- Central beam of a mobile robot's base. It lies on a thin round deck and ties mast, casters and suspension together.
- Datum: mast axis; y runs rearward; mm.
- Every neighbour is clamped by M6 bolts at x ±20, standing upright through beam and deck:
  - front plate and cover stay: y −215, −180
  - suspension blocks: y −157, −123
  - mast foot: y −67, 67
  - battery tray: y −67, 141
  - rear plate and cover stay: y 180, 215
- Room: batteries leave 66 between them; caster nut and floor sensor limit the ends to y ±235.
- Load: 70 N·m from the mast, fore and aft.
- Dry indoor use.
- 40 needed a year.

The beam must carry 70 N·m and let eighteen bolts be pulled tight without caving in. A stock steel tube, 60 × 20 × 2 mm, does this with sawing and drilling only. It is 456 mm long, ends 7 mm short of its limits, and leaves 3 mm to the battery space on each side.

Each bolt has a 6.6 mm hole through the lower wall and a 10.2 mm hole in the upper one. A 10 mm spacer sleeve drops through the larger hole and stands on the lower wall, so the bolt squeezes the sleeve and not the hollow section.

If the tube alone took the whole moment at a row of holes, its net section modulus of about 1,400 mm³ would see 50 MPa, far below the 235 MPa yield. The thin section also keeps everything bolted on top low. Powder coating protects it, with the joint areas masked.

CAD program (CadQuery, mm):

```python
"""Spine."""

import cadquery as cq

CLEAR = {3: 3.4, 4: 4.5, 5: 5.5, 6: 6.6, 10: 11}
TUBE, TUBE_WALL, TUBE_R = 20, 2, 3
SPINE_W, SPINE_HALF, BOLT_X = 60, 228, 20
END_BOLT_Y, STAY_BOLT_Y, FOOT_BOLT_Y = 215, 180, 67
CRUSH_HOLE = 10.2
BATTERY_Y = 37
TRAY_BOLT_Y = BATTERY_Y + FOOT_BOLT_Y  # from the tray's middle: its front tab shares the bolts of the mast foot
ROCKER_Y = -140
SHAFT_BOLT_Y = 17


pair = lambda u, v=0: [(-u, v), (u, v)]
four = lambda u, v: pair(u, -v) + pair(u, v)
NOSE_BOLTS, TAIL_BOLTS = (pair(BOLT_X, end * END_BOLT_Y) + pair(BOLT_X, end * STAY_BOLT_Y) for end in (-1, 1))
TRAY_BOLTS, SHAFT_BOLTS = ([(x, y + middle) for x, y in four(BOLT_X, half)] for middle, half in ((BATTERY_Y, TRAY_BOLT_Y), (ROCKER_Y, SHAFT_BOLT_Y)))
FOOT_BOLTS = four(BOLT_X, FOOT_BOLT_Y)
DECK_NUTS = FOOT_BOLTS[2:]
SPINE_BOLTS = NOSE_BOLTS + TRAY_BOLTS + SHAFT_BOLTS + TAIL_BOLTS + DECK_NUTS


def box_section(width, length):
    outer = cq.Workplane("XY").box(width, length, TUBE).edges("|Y").fillet(TUBE_R)
    inner = (
        cq.Workplane("XY")
        .box(width - 2 * TUBE_WALL, length, TUBE - 2 * TUBE_WALL)
        .edges("|Y")
        .fillet(TUBE_R - TUBE_WALL)
    )
    return outer.cut(inner)


spine = (
    box_section(SPINE_W, 2 * SPINE_HALF)
    .faces(">Z")
    .workplane(origin=(0, 0, 0))
    .pushPoints(SPINE_BOLTS)
    .cboreHole(CLEAR[6], CRUSH_HOLE, TUBE_WALL)
)

result = spine
```
